Please design the cross beam under the engine floor of a 14 t drilling rig. Three lie side by side in each machine, so 180 a year.

The floor is a 25.4 mm plate, 2,238 mm wide, welded along the beam's top; count 200 mm of it as working with each beam. The beam passes through two upright frame plates whose outer faces stand 199 mm from the middle. Their slots will be cut to suit your section. At the rearmost beam these plates reach at least 144 mm below the floor's underside, and at least 40 mm of plate must remain under the beam.

A support jack stands 980 mm out on each side. When the jacks lift the rig, each end of a beam takes 34 kN upward at that place. The beam is exposed to road dirt.

The beam is a cantilever on each side of the frame: 34 kN × (0.980 - 0.199) m = 26.6 kNm.

I use S355 hollow section, 80 wide × 100 high × 10 mm, sawn square to 2,180 mm. A closed section also resists twisting when the jack stands between two beams. The height of 100 mm leaves at least 44 mm of frame plate below it.

Alone, the section has a modulus of about 70 cm³ and would reach 380 MPa, over yield. Welded to its 200 mm of floor, it has about 124 cm³ at the lower edge: 26,600 / 124 = 215 MPa. So the beam depends on its weld to the floor, which must run out past the jack.

The ends stop 29 mm inside the floor's edges. The section has no holes or end preparations, so it is one length with two cuts.

With open ends, road dirt and water would gather inside and rust the walls where no paint reaches. So each end has a 5 mm steel cap, 70 × 90 mm with corners of 15 mm radius, welded all round before the floor goes on. Round each cap, 5 mm of the section's sawn end stays free for the weld. The caps stand 24 mm inside the floor's edges.

The part in CadQuery (millimetres):

```python
"""Rear beam."""

import cadquery as cq


def rounded_bar(start, end, w, h, r):
    """A bar along X from start to end, with its long edges rounded."""
    return (
        cq.Workplane("YZ", origin=(start, 0, 0))
        .rect(w, h)
        .extrude(end - start)
        .edges("|X")
        .fillet(r)
    )


def hollow_section(w, h, wall, start, end):
    outer = rounded_bar(start, end, w, h, 2 * wall)
    return outer.cut(rounded_bar(start, end, w - 2 * wall, h - 2 * wall, wall))


p = hollow_section(80, 100, 10, -1090, 1090)
for x in (-1095, 1090):  # end caps, welded all round, keep dirt and water out
    p = p.union(rounded_bar(x, x + 5, 70, 90, 15))

result = p
```
